- A foot that stops a heat sink from rocking on a bare silicon die while the card is handled.
- Sink: aluminium base 1.7 mm thick, with a 2.0 mm through hole. The pin goes in from below and must stay in without glue or thread. It may not stand above the base.
- Board: its top lies 2.3 mm below the sink's underside as assembled, and 2.2 mm once the thermal pad has settled.
- In normal service the pin must not touch the board, since the springs' force belongs on the chip. The gap may be at most 0.3 mm after settling.
- Free space round the hole under the sink: 5 mm diameter. Only ground copper lies below.
- Dry, up to 105 °C.
- Four a card: 800,000 a year.

The gap under the sink settles at 2.2 mm, so a foot 2.0 mm high leaves 0.2 mm: clear of the board in service, yet close enough to catch a tilting sink.

The shank is 2.05 mm in a 2.0 mm hole, a press fit that needs no other fastening. It ends flush with the top of the 1.7 mm base, with a small chamfer to start it. The foot is 3 mm across, so its shoulder seats against the underside and sets the height; its lower edge is chamfered by 0.3 mm.

At 800,000 a year this is a cold-headed part. The foot uses 2 x (3 / 2.05)² = 4.3 mm of wire, about 2.1 diameters, which one blow can upset without buckling. C260 brass heads well, and nickel plating finishes it.

The part in CadQuery (millimetres):

```python
"""Rest pin."""

import cadquery as cq

BASE_T = 1.7
REST_D, REST_TIGHT = 2, 0.05
REST_FOOT_D, REST_FOOT_H, REST_EDGE = 3, 2, 0.3  # with the pad squeezed, the feet stand 0.2 off the board: they leave the springs' force to the chip, and stop the sink rocking


def rest_pin_profile():
    shank, foot, e = (REST_D + REST_TIGHT) / 2, REST_FOOT_D / 2, REST_EDGE
    return [(0, -REST_FOOT_H), (foot - e, -REST_FOOT_H), (foot, e - REST_FOOT_H), (foot, 0), (shank, 0), (shank, BASE_T - e), (shank - e / 2, BASE_T), (0, BASE_T)]


result = cq.Workplane("XZ").polyline(rest_pin_profile()).close().revolve(360, (0, 0), (0, 1))
```
